A robot arm hangs beside a tracked machine on two S355 square tubes, 20 × 20 × 3 mm, that stick out over the track. Each tube needs support under its root. Inside the hull's 4 mm wall, a 3 mm rib stands in line with the middle of each tube, from floor to rim. Take the hull's flat outer face and the tube's underside as datums: the tube's worst load with shock is 855 N downward, 387 mm out from the hull. From 25 mm outward a moving track runs below, its cleats passing 97 mm or more below the tube. Mud and spray get everywhere. Yearly need: 40.

Unsupported, the tube's root sees 855 × 387 = 331 N m. With a section modulus of about 947 mm³ that is 350 MPa, right at the yield of S355 and right at a weld.

A triangular web under the tube, 95 mm long, moves the bare tube's critical section outward. The lever drops to 292 mm and the stress to 264 MPa.

At the hull the web is 90 mm deep, so its foot pushes on the wall with about 331 / 0.09 = 3.7 kN. The web sits under the tube's middle, so that the rib behind the wall carries this thrust to floor and rim. The lower edge rises outward as the moment falls, which also lifts it well clear of the cleats once it is over the track.

It is laser cut from 3 mm S235 and welded along both straight edges. The ends are blunt, 6 mm at the foot and 4 mm at the tip, because a sharp point would burn away under the torch.

CAD program (CadQuery, mm):

```python
"""Cross web."""

import cadquery as cq

SHEET = 3
CROSS_WEB = (95, 90)

reach, depth = CROSS_WEB
web = (
    cq.Workplane("XY")
    .polyline([(0, 0), (0, -depth), (6, -depth), (reach, -4), (reach, 0)])
    .close()
    .extrude(SHEET)
)

result = web
```
